- One of the two upright sides of the duct mouth on an air conditioner's front panel. An installer pushes a sheet-metal duct over the mouth and tapes it.
- Datum: centre of the mouth, on the panel's outer face.
- The panel is 1 mm steel with an opening 872 mm wide and 238 mm high.
- The mouth must measure 874 mm across its outer faces.
- The top and bottom sides are already there: 874 mm long, with inner faces at 119 mm above and below centre. Their flanges lie on the panel beyond 120 mm.
- The duct needs at least 20 mm to grip. It hangs from its own supports, so the load is only the push of fitting it.
- Cold air inside, damp air outside.
- 6,000 a year.

A plain angle does this job: one leg lies on the panel, the other stands out into the duct. It is laser cut from 1 mm galvanised steel, folded once with a 1 mm inner radius, spot welded to the panel and powder coated with it.

The standing leg reaches 24 mm from the panel, or 23 mm beyond the flange, which gives the duct its 20 mm. Its inner face lines up with the edge of the 872 mm opening, so no step catches the air.

The flange reaches 17 mm outwards. After the bend, 16 mm of it is flat, enough to seat on the panel and weld.

The length is 237.5 mm. That drops between the top and bottom sides, 238 mm apart, with 0.25 mm at each end, so it fits without any trimming. The corners are not airtight: each keeps that slit, and a hole up to 2 mm wide where the bends curve away from the panel. The installer's tape must run over the corners onto the panel, or cold air leaks out there and the metal around it sweats.

CAD program (CadQuery, mm):

```python
"""Collar end, drawn lying down.

x runs along its length, which stands upright on the panel; y points out from the panel's outer face; z points sideways, away from the mouth's centre.
The origin is at mid-length on the standing leg's outer face, 437 mm to the side of the mouth's centre.
"""

import cadquery as cq

T = 1
GAP = 1
COLLAR_H = 240
COLLAR_OUT = 23
COLLAR_FLANGE = 17

length = COLLAR_H - 2 * T - GAP / 2

# Bent sheet seen from its edge: inside bend radius T, outside 2 * T
result = (
    cq.Workplane("YZ")
    .moveTo(0, COLLAR_FLANGE)
    .lineTo(0, T)
    .tangentArcPoint((2 * T, -T), relative=False)
    .lineTo(COLLAR_OUT + T, -T)
    .lineTo(COLLAR_OUT + T, 0)
    .lineTo(2 * T, 0)
    .tangentArcPoint((T, T), relative=False)
    .lineTo(T, COLLAR_FLANGE)
    .close()
    .extrude(length / 2, both=True)
)
```
